- Front wall of a bench instrument's column. It parts a water bath from the drive behind. 200 a year; splashes and vapour.
- Datum: the wall's front face, mid-width, heights from the base's top.
- Four lift arms, 12 high and 2.5 thick, pass through at x = ±70 and ±210, sweeping heights 214.5 to 281.5.
- Three water bushes at (-245, 44), (245, 120) and (230, 22): necks 15 across that must float 1.5 all round, flanges 24 across in front, clip grooves starting 1.9 behind the front face.
- Side walls: inner faces 607 apart. Their turned-in feet, 24 wide, are mitred at 45° from the front corners.
- The hood's floor has its underside at 301 and reaches 29 forward.
- The base has 5 mm holes at x = -180, 0 and 180, 15 behind the front face.

The bushes limit the thickness: their clip grooves start 1.9 mm behind the front face. Steel of 1.5 mm with powder on both faces comes to about 1.64 mm, so it fits and still welds easily.

One laser-cut blank with two bends makes the wall. The top turns 22 mm forward as a ledge under the hood's floor, which gives the weld a lap. The foot turns 24 mm back over the base, with three 5.4 mm holes for pressed-in M4 nuts, so the screws come up from below. Its ends are cut at 45° to meet the sides' feet.

Each slot is 10 × 72 mm, from height 212 to 284. That leaves 2.3 mm beyond the arm's corners at both ends of travel and 3.75 mm on each side. The bush windows are 18 mm, which gives the 15 mm necks their float while the 24 mm flanges still cover them. Edges are broken by 0.3 mm so that the powder holds on them.

The part in build123d (millimetres):

```python
"""Slotted wall. Here z = 0 is the bench, 28 below the base's top; y = 0 is the wall's front face, and y runs to the rear."""

from build123d import *

LOW = (Align.CENTER, Align.CENTER, Align.MIN)
CLINCH_HOLE = 5.4
THIN, THICK = 1.5, 3  # steel sheet, bent to an inside radius of one thickness
EDGE_BREAK = 0.3  # the housing's blanks are deburred with a brush on both faces before they are bent and coated
STATION_PITCH = 140
STATIONS = [k * STATION_PITCH for k in (-1.5, -0.5, 0.5, 1.5)]
WIDTH = 610
FOOT_H = 20
BOSS_T = 5
UNDERSIDE = FOOT_H + BOSS_T
BASE_TOP = UNDERSIDE + THICK
INNER_W = WIDTH - 2 * THIN
FLANGE = 24
NUT_IN = 15
SLOT_W, SLOT_L, SLOT_Z = 10, 72, 276
HEADER_Z = 329
LEDGE = 22
WALL_NUTS = [(x, NUT_IN) for x in (-180, 0, 180)]
PORT_X, DRAIN_X, SUCTION_Z, RETURN_Z, DRAIN_Z = 245, 230, 72, 148, 50
PORTS = [(-PORT_X, SUCTION_Z), (PORT_X, RETURN_Z), (DRAIN_X, DRAIN_Z)]
PORT_WINDOW = 18


def strip(points, t):
    """Section of bent sheet: the points run along one face, with the metal on their left."""
    face = [Vector(*p) for p in points]
    normals = [(b - a).normalized().rotate(Axis.Z, 90) for a, b in zip(face, face[1:])]
    corners = list(zip([normals[0], *normals], [*normals, normals[-1]]))
    other = [p + (m + n) * (t / (1 + m.dot(n))) for p, (m, n) in zip(face, corners)]
    with BuildSketch() as section:
        Polygon(*face, *other[::-1], align=None)
        for p, q, (m, n) in list(zip(face, other, corners))[1:-1]:
            outer, inner = (p, q) if m.cross(n).Z > 0 else (q, p)
            fillet(section.vertices().sort_by_distance(outer)[0], 2 * t)
            fillet(section.vertices().sort_by_distance(inner)[0], t)
    return section.sketch


def cut_edges(sheet, longer_than):
    """The square edges that the laser leaves on both faces of a sheet, without those of its round holes."""
    normals = {}
    for face in sheet.faces():
        for edge in face.edges():
            if round(edge.length, 2) > longer_than and not edge.is_closed:
                normals.setdefault(edge, []).append(face.normal_at(edge @ 0.5))
    return [edge for edge, sides in normals.items() if sides[0].get_angle(sides[-1]) > 45]


brushed = True

bend = 2 * THIN
end = WIDTH / 2 - bend
with BuildPart() as wall:
    extrude(Plane.YZ * strip([(-LEDGE, HEADER_Z - THIN), (0, HEADER_Z - THIN), (0, BASE_TOP), (FLANGE, BASE_TOP)], THIN), amount=end, both=True)
    with Locations((0, THIN / 2, BASE_TOP + bend)):
        Box(INNER_W, THIN, HEADER_Z - BASE_TOP - 2 * bend, align=LOW)
    with BuildSketch(Plane.XY.offset(BASE_TOP)):  # mitres against the sides' flanges
        Polygon((end, bend), (end, FLANGE), (WIDTH / 2 - FLANGE, FLANGE), align=None)
        mirror(about=Plane.YZ)
        with Locations(*WALL_NUTS):
            Circle(CLINCH_HOLE / 2)
    extrude(amount=THIN, mode=Mode.SUBTRACT)
    with BuildSketch(Plane.XZ):
        with Locations(*[(x, SLOT_Z) for x in STATIONS]):
            SlotOverall(SLOT_L, SLOT_W, rotation=90)
        with Locations(*PORTS):
            Circle(PORT_WINDOW / 2)
    extrude(amount=-THIN, mode=Mode.SUBTRACT)
    if brushed:
        chamfer(cut_edges(wall, THIN), EDGE_BREAK)

result = wall.part
```
